Two fixed gear pins in a servo need support at their upper ends, and the nylon case alone is too soft for the job. Measure from the lower face of the case boss, upward. Each pin is hardened steel, 1.5 mm h6, and must slip in blind when the case is lowered over it; it ends 1.6 mm above the datum. The boss is 6.7 mm across and gives a seat 1.6 mm deep, with a 0.2 mm lead-in at its mouth, ending on a shoulder. The seat is moulded 0.04 mm smaller across than the part, for a light press. A gear turns 0.15 mm below the datum, so nothing may stand out. At stall the more heavily loaded pin pushes sideways with 119 N. Keep the pressure on the nylon below 25 MPa. The pins do not rotate. Grease is present, and the air runs from -10 to 50 °C. Each servo takes two, so we need 200,000 a year.

The part only spreads a load, since the pin does not turn in it. Brass C360 is strong enough and turns fast from bar, which suits 200,000 a year.

The outside diameter follows from the nylon. After the lead-ins, about 1.25 mm of length bears. At 4.5 mm across, 119 / (4.5 × 1.25) = 21 MPa; a 3 mm bush would give 32 MPa, over the limit. It leaves 1.1 mm of boss wall around it.

The length is 1.6 mm, the full depth of the seat, so the lower face ends flush. The bore is reamed to 1.51 mm, a slip fit on the pin with little sideways play. Both ends of the bore have 0.15 mm chamfers, and the lower one helps the pin find its way in. The upper outside edge has the same chamfer, to start the bush in its pocket.

CAD program (CadQuery, mm):

```python
"""Top bush."""

import cadquery as cq

SEAT_LEAD = 0.15
BUSH_D = 4.5
TOP_BUSH_L = 1.6
TOP_BUSH_BORE = 1.51


def bush(length, bore, way):
    """Origin: its lower face. It is pressed upward (way 1) or downward into its pocket."""
    return (
        cq.Workplane("XY")
        .circle(BUSH_D / 2)
        .extrude(length)
        .faces(">Z" if way > 0 else "<Z")
        .edges()
        .chamfer(SEAT_LEAD)
        .faces(">Z")
        .workplane(origin=(0, 0, length))
        .hole(bore)
        .edges("%CIRCLE")
        .edges(cq.selectors.RadiusNthSelector(0))
        .chamfer(SEAT_LEAD)
    )


def make_top_bush():
    return bush(TOP_BUSH_L, TOP_BUSH_BORE, way=1)


result = make_top_bush()
```
